- Outermost insulation at the rear of an 1100 °C furnace chamber. It draws out backwards when heaters are changed.
- Datum: chamber axis, x to the right seen from the front, and the front face of the casing's rear plate.
- Casing: 331 x 310.5 mm inside. The rear plate runs at about 100 °C.
- The other boards end 50 mm ahead of the plate. Among them is a 40 mm board that faces the chamber.
- Four 4 mm heater rods at x ±89, z ±66. Round each, a 16 mm ceramic collar and a nut stand 12.2 mm forward of the plate.
- Flue tube, 19.8 mm, at (-35, 45), cemented into this board.
- Thermocouple, 4.5 mm, at (50, 57).
- Screw tips reach 7 mm forward of the plate at (38, 57), (62, 57) and (±12, -20).
- 400 needed yearly.

A plain slab does most of this job. It covers the lining's whole section, 330 x 310 mm, so the joints between the other boards end on fibre and not on the steel plate.

A straight fall from 1100 to 100 °C over 90 mm of board puts its hot face near 1100 - 1000 x 40 / 90 = 660 °C. The cheaper 1260 °C grade has ample margin there. The board is sawn from 50 mm thickness and then drilled, with no routing.

The rods get 5 mm holes, so the board slides off over them, and the thermocouple gets 5.5 mm. The flue's hole is 20 mm, which leaves 0.1 mm all round for cement.

From the rear, 18 mm pockets take the collars and nuts. At 15 mm deep they leave 2.8 mm in front of the nut, so the rear plate closes without pressing metal into the fibre. Four 6 mm pockets clear the screw tips.

The model, in OpenSCAD:

```openscad
// Rear backup. x and z start at the chamber axis. y runs to the rear from the
// furnace's front frame, so the rear plate's front face lies at y = CASE_Y = 410.

$fn = 96;
eps = 0.01;

MOUTH = 75;
END_Y = 320;
LINING_X = 165;
LINING_Z = 155;
HEATER_T = 25;
HEARTH_T = 40;
REAR_T = 50;
HOT_X = MOUTH + HEATER_T;
HOT_Y = END_Y + HEARTH_T;
CASE_Y = HOT_Y + REAR_T;
ROW_PITCH = 33;
COIL_X = HOT_X - 11;
ROD_D = 4;
ROD_Z = 2 * ROW_PITCH;
BUSH_HEAD = 16;
COLLAR_H = 9;
LEADS = [for (s = [1, -1], t = [-1, 1]) [s * COIL_X, t * ROD_Z]];
FLUE_AT = [-35, 45];
FLUE_D = 20;
PROBE_AT = [50, 57];
PROBE_D = 4.5;
CUTOUT_AT = [0, -20];
SENSOR_SCREWS = [for (place = [PROBE_AT, CUTOUT_AT], s = [-1, 1]) place + [s * 12, 0]];

// Each entry is [[x, z], diameter].
REAR_HOLES = concat(
    [for (p = LEADS) [p, ROD_D + 1]],
    [[FLUE_AT, FLUE_D], [PROBE_AT, PROBE_D + 1]]
);
REAR_POCKETS = concat(
    [for (p = LEADS) [p, BUSH_HEAD + 2]],
    [for (p = SENSOR_SCREWS) [p, 6]]
);
POCKET_DEPTH = COLLAR_H + 6;

// Holes that end in the drill's point, drilled from the rear face.
module blind_holes(places, depth) {
    for (hole = places) {
        d = hole[1];
        translate([hole[0][0], CASE_Y, hole[0][1]])
            rotate([90, 0, 0])
                rotate_extrude()
                    polygon([
                        [0, -eps],
                        [d / 2, -eps],
                        [d / 2, depth],
                        [0, depth + 0.3 * d]
                    ]);
    }
}

module board() {
    difference() {
        translate([-LINING_X, HOT_Y, -LINING_Z])
            cube([2 * LINING_X, REAR_T, 2 * LINING_Z]);
        blind_holes(REAR_HOLES, REAR_T + eps);
        blind_holes(REAR_POCKETS, POCKET_DEPTH);
    }
}

board();
```
